In a robot car's wheel gearbox the motor lies across the gear axes. This gear takes its motion round the corner. Measure from its underside, z = 0, on its own axis.

- Free to turn at 3,200 rpm on a fixed 2 mm pin, above a seat at z = -0.05.
- Input: an acetal pinion at 9,600 rpm, with 9 teeth, module 0.5, 20°, shift +0.4 and tip radius 2.9. Its axis points at the pin at z = 4.3, and its teeth span radii 4.9 to 9.1.
- Output: an acetal gear with 36 teeth, shift -0.4 and tip radius 9.3, at z = 3.3 to 5.3. Its axis is 11.17 mm away, it turns at 800 rpm, and it is lowered in from above.
- A third gear on the same pin needs support just below z = 7.6.
- A 5.4 mm shaft stands 11.17 mm away, beside the underside.
- 0.0049 N·m at stall, greased.
- Yearly need: 12,000.

Nylon is the partner for two acetal mates, and one moulding joins the face teeth, the pinion and the support.

The input ratio of 3 calls for 27 face teeth. They are straight and run only from radius 6.75 to 7.75, because further in they would wedge in the motor's pinion. One millimetre is enough, as each tooth carries about 0.0049 / 0.00725 = 0.7 N. The disc's 7.8 mm radius clears the neighbouring shaft by 0.67 mm. It is 1.2 mm thick and leaves 0.2 mm below the pinion's tips.

A nine-tooth pinion rises to z = 5.5 and gives the 4:1 output step over the mate's full width. Above it, a neck of 1.8 mm radius carries the third gear at z = 7.55. The neck is slimmer than the pinion's roots, so the 36-tooth gear can pass it on the way down. The bore is 2.1 mm, with a lead-in below.

The model, in build123d:

```python
"""Crown gear."""

import math
from build123d import *

LEAD_IN = 0.3  # chamfer at the bore's lower end
BOX_T = 18.8
BOX_MID = BOX_T / 2
PIN_D = 2
PIN_PLAY = 0.1
MODULE, PRESSURE_ANGLE, BACKLASH = 0.5, 20, 0.1
PINION_TEETH = 9
CROWN_TEETH = 27
PINION_SHIFT = 0.4
ADDENDUM, PINION_ADDENDUM = 1, 0.9  # in modules; the nine-tooth pinions are topped to keep a land
END_PLAY, SEAT_PLAY = 0.2, 0.05  # the crown and third gears run close on their seats
CROWN_Z, CROWN_T, CROWN_OUT = 5.1, 1.2, 7.8
CROWN_IN = MODULE * CROWN_TEETH / 2  # the crown's straight teeth run outward from its pitch circle
SECOND_Z = 8.4
THIRD_Z = 12.7
WHEEL_FACE = 2
UP = (Align.CENTER, Align.CENTER, Align.MIN)


def polar(radius, angle):
    return radius * math.cos(angle), radius * math.sin(angle)


def mouth(diameter, inward=1):
    """The lead-in of a round bore that starts on z = 0 and runs up (1) or down (-1)."""
    with BuildPart() as lead_in:
        with BuildSketch(Plane.XZ):
            Polygon((0, 0), (diameter / 2 + LEAD_IN, 0), (diameter / 2, inward * LEAD_IN), (0, inward * LEAD_IN), align=None)
        revolve(axis=Axis.Z)
    return lead_in.part


def tip_radius(count, shift):
    return MODULE * (count / 2 + shift + (PINION_ADDENDUM if count == PINION_TEETH else ADDENDUM))


def teeth(count, shift, z=0, gap_first=False):
    """Involute teeth at height z, with a tooth (or a gap) on +x."""
    angle = math.radians(PRESSURE_ANGLE)
    pitch = MODULE * count / 2
    base, root, tip = pitch * math.cos(angle), pitch - MODULE * (1.25 - shift), tip_radius(count, shift)

    def half_tooth(radius):
        roll = math.acos(min(base / radius, 1))
        return (math.pi / 2 + 2 * shift * math.tan(angle)) / count - BACKLASH / (4 * pitch) + math.tan(angle) - angle - math.tan(roll) + roll

    flank = [(r, half_tooth(r)) for r in (root, (root + tip) / 2, tip)]
    step = 2 * math.pi / count
    with BuildSketch(Plane.XY.offset(z)) as outline:
        with BuildLine():
            for k in range(count):
                at = (k + gap_first / 2) * step
                rising, falling = [polar(r, at - a) for r, a in flank], [polar(r, at + a) for r, a in flank[::-1]]
                ThreePointArc(*rising)
                Line(rising[-1], falling[0])
                ThreePointArc(*falling)
                Line(falling[-1], polar(root, at + step - flank[0][1]))
        make_face()
    return outline.sketch


tip = BOX_MID - CROWN_Z - MODULE * (PINION_TEETH / 2 + PINION_SHIFT - 0.9)
slope = math.tan(math.radians(PRESSURE_ANGLE + 3))
land = MODULE * (math.pi / 4 - 0.9 * slope) - BACKLASH / 2
foot = land + (tip - CROWN_T) * slope
with BuildPart() as tooth:
    with BuildSketch(Plane.YZ.offset(CROWN_IN)):
        Polygon((-foot, CROWN_T), (foot, CROWN_T), (land, tip), (-land, tip), align=None)
    extrude(amount=CROWN_OUT - CROWN_IN - 0.05)
with BuildPart() as gear:
    Cylinder(CROWN_OUT, CROWN_T, align=UP)
    with PolarLocations(0, CROWN_TEETH):
        add(tooth.part)
    extrude(teeth(PINION_TEETH, PINION_SHIFT, CROWN_T), SECOND_Z + WHEEL_FACE + END_PLAY - CROWN_Z - CROWN_T)
    Cylinder(1.8, THIRD_Z - SEAT_PLAY - CROWN_Z, align=UP)  # neck that carries the third gear
    Hole((PIN_D + PIN_PLAY) / 2)
    add(mouth(PIN_D + PIN_PLAY), mode=Mode.SUBTRACT)

result = gear.part
```
